This is the front half of a robot's swinging arm. Datum: the hub axis, x toward the wrist.

- Hub: 90 mm spigot, eight M8 screws on a 110 mm circle, the first at 11°.
- x = 121.25: 44 mm bearing cup, four M4 on 56 mm, first at 45°. Its gear meshes with one on the hub axis, with 0.12 mm of backlash.
- x = 688.25: 56 mm housing, eight M4 on 69 mm, first at 0°.
- The rear plate lies 36 mm behind, on ten M5 posts: x = 180 to 642 every 115.5, y = ±43. A guard has three M5 at 50 mm from the wrist axis, at 0 and ±70°.
- A belt tensioner has M5 screws at (204.1, 44.7) and (227.9, 41.3).
- Near the wrist, a part sweeps 2 mm in front.
- Both plates share 320 N m at the hub and 1.6 kN at the wrist. The 1.6 kN pulls outward, up to 72 mm in front of the housing's bearing. That bearing sits 15 mm in front of this plate's middle and 59.5 mm in front of the rear plate's bearing. Light weight matters. Ten a year.

Weight far from the hub costs torque, so I choose 7075-T6, 8 mm thick, milled from plate. All three seats are bored in one set-up. A centre error of 0.05 mm changes the gears' backlash by only 2 × tan 20° × 0.05 = 0.04 mm.

The outline follows the load: 146 mm wide round the hub, then tapering from 108 to 100 mm along the posts, with a 116 mm round end at the wrist. Four windows of 90 × 64 mm between the posts take out 0.5 kg. The bars beside them are at least 18.5 mm wide. The overhung pull loads this plate with up to 1.6 × (72 + 59.5) / 59.5 = 3.5 kN, which on 2 × 18.5 × 8 mm is 12 MPa. Its 15 mm offset, if the posts gave no help, would bend the plate with 53 N m on 395 mm³, or 134 MPa. Even the whole 320 N m on this plate alone adds only 32 MPa across the pair of bars, and 23 MPa in each bar from the shear. Together that is about 200 MPa, and 7075-T6 yields at about 500 MPa. But every swing repeats the load, and in fatigue 7075-T6 bears only about 160 MPa, less at the tensioner's threaded holes. So the help of posts and guard counts: clamped between the plates, whose middles lie 43 mm apart, they make one frame of both. The pull then puts 1.6 × (72 + 15 + 43) / 43 = 4.8 kN into this plate, or 16 MPa in place of the 12 and 134 MPa. With the 320 N m that is about 70 MPa, so stiffness decides and not strength.

The holes for posts and guard are countersunk, which keeps their heads flush under the part that sweeps past. Cup, housing and tensioner screw into threads in the plate itself.

The model, in build123d:

```python
"""Arm front plate."""

from math import asin, cos, pi, radians, sin
from build123d import *

UP = (0, 0, 1)
DOWN = (0, 0, -1)
SIDES = (-1, 1)  # left, right


def polar(radius, angle, centre=(0, 0)):
    return centre[0] + radius * cos(radians(angle)), centre[1] + radius * sin(radians(angle))


def bolt_circle(diameter, count, start=0, centre=(0, 0)):
    return [polar(diameter / 2, start + 360 * k / count, centre) for k in range(count)]


def level(points, z):
    return [(x, y, z) for x, y in points]


def facing(point, way):
    """A place whose z axis points along way."""
    return Plane(origin=point, z_dir=way).location


def point_in(place, *point):
    return (place * Pos(*point)).position


def centres(pitch, count, teeth, radii):
    """The distance between two wheels at which a belt or chain of count pitches is taut."""
    c = pitch * count / 2
    for _ in range(20):
        a = asin((radii[0] - radii[1]) / c)
        c = pitch * (count - teeth[0] * (0.5 + a / pi) - teeth[1] * (0.5 - a / pi)) / (2 * cos(a))
    return c


CLEAR = {3: 3.4, 4: 4.5, 5: 5.5, 6: 6.6, 8: 9, 10: 11, 12: 13.5, 16: 18}  # ISO 273
SUNK_HEAD = 2.24  # ISO 10642: head over thread diameter
LEAD = 0.5  # lead-in chamfer
BELT_FIT = 1  # off each centre distance: a belt goes on with 2 of slack, which its tensioner takes up
HUB_D = 90
HUB_SCREWS = bolt_circle(110, 8, 11)
MODULE = 2.5
SUN_TEETH = 37
PLANET_TEETH = 60
PLANET_X = MODULE * (SUN_TEETH + PLANET_TEETH) / 2
M8_PITCH = 8
WRIST_TEETH = (26, 26)
WRIST_BELT = 168
WRIST_RADII = [n * M8_PITCH / 2 / pi for n in WRIST_TEETH]
ARM_L = PLANET_X + centres(M8_PITCH, WRIST_BELT, WRIST_TEETH, WRIST_RADII) - BELT_FIT
PLATE_Z = 592
ARM_TOP = 600
HUB_R, WRIST_R, ARM_EDGE = 73, 58, [(130, 73, 120), (200, 54, 120), (ARM_L, 50)]
RUNG = 115.5
ARM_POSTS = [(180 + RUNG * k, side * 43) for k in range(5) for side in SIDES]
WINDOWS, WINDOW = [(180 + RUNG * (k + 0.5), 0) for k in range(4)], (90, 64, 14)
GUARD_SCREWS = [polar(50, a) for a in (-70, 0, 70)]
CUP_D = 44
CUP_SCREWS = bolt_circle(56, 4, 45)
HOUSING_D = 56
ROLL_GEAR_SCREWS = bolt_circle(69, 4, 45)
HOUSING_SCREWS = bolt_circle(69, 4)
TAB_X, TAB_Y, TAB_SKEW = 216, 43, 8  # the tensioner is turned about the middle of its screws, so that its studs lie in line with the belt's push
TAB_SCREWS = [(-12, TAB_Y), (12, TAB_Y)]
TAB_ON_ARM = Pos(TAB_X, TAB_Y) * Rot(Z=-TAB_SKEW) * Pos(0, -TAB_Y)


def outline(*corners, plane=Plane.XY):
    """A polygon through (x, y) or (x, y, corner radius)."""
    with BuildSketch(plane) as sketch:
        with BuildLine():
            Polyline(*[c[:2] for c in corners], close=True)
        make_face()
        for x, y, radius in (c for c in corners if len(c) > 2):
            fillet(sketch.vertices().sort_by_distance((x, y, 0))[0], radius)
    return sketch.sketch


def half_section(*corners):
    """Half the section of a round piece through (diameter, z) or (diameter, z, chamfer)."""
    points, line = [Vector(c[0] / 2, c[1]) for c in corners], []
    for k, corner in enumerate(corners):
        here, neighbours = points[k], (points[k - 1], points[(k + 1) % len(points)])
        line += [here + (other - here).normalized() * corner[2] for other in neighbours] if len(corner) > 2 else [here]
    return outline(*[(p.X, p.Y) for p in line], plane=Plane.XZ)


def holes(points, diameter, depth, way=DOWN, sink=0, counterbore=None, blind=False):
    """Drills from each point along way; a blind hole ends in the drill's point."""
    mouth = [(diameter, 0)]
    if sink:
        mouth = [(sink, 0), (diameter, (sink - diameter) / 2)]
    if counterbore:
        mouth = [(counterbore[0], 0), counterbore, (diameter, counterbore[1])]
    profile = half_section((0, 0), *mouth, (diameter, depth), (0, depth + 0.25 * diameter * blind))
    with Locations(*[facing(point, way) for point in points]):
        add(Solid.revolve(profile.face(), 360, Axis.Z), mode=Mode.SUBTRACT)


def sunk_holes(points, thread, depth, way=DOWN):
    holes(points, CLEAR[thread], depth, way, sink=SUNK_HEAD * thread)


def arm_outline():
    edges = [(0, HUB_R), *ARM_EDGE]
    with BuildSketch() as sketch:
        add(outline(*[(c[0], -c[1], *c[2:]) for c in edges], *reversed(edges)))
        Circle(HUB_R)
        with Locations((ARM_L, 0)):
            Circle(WRIST_R)
        fillet([v for v in sketch.vertices() if ARM_L - WRIST_R < v.X < ARM_L - 1], 40)
        with Locations(*WINDOWS):
            RectangleRounded(*WINDOW, mode=Mode.SUBTRACT)
    return sketch.sketch


def shifted(points, x):
    return [(px + x, py) for px, py in points]


ARM_SCREWS = ARM_POSTS + shifted(GUARD_SCREWS, ARM_L)

thick = ARM_TOP - PLATE_Z
with BuildPart() as plate:
    extrude(arm_outline(), amount=thick, dir=UP)
    for x, bore in ((0, HUB_D), (PLANET_X, CUP_D), (ARM_L, HOUSING_D)):
        holes([(x, 0, thick)], bore, thick, sink=bore + 2 * LEAD)
    holes(level(HUB_SCREWS, thick), CLEAR[8], thick)
    holes(level(shifted(CUP_SCREWS, PLANET_X) + shifted(ROLL_GEAR_SCREWS + HOUSING_SCREWS, ARM_L), thick), 4, thick)
    holes([point_in(TAB_ON_ARM, x, y, thick) for x, y in TAB_SCREWS], 5, thick)
    sunk_holes(level(ARM_SCREWS, thick), 5, thick)

result = plate.part
```
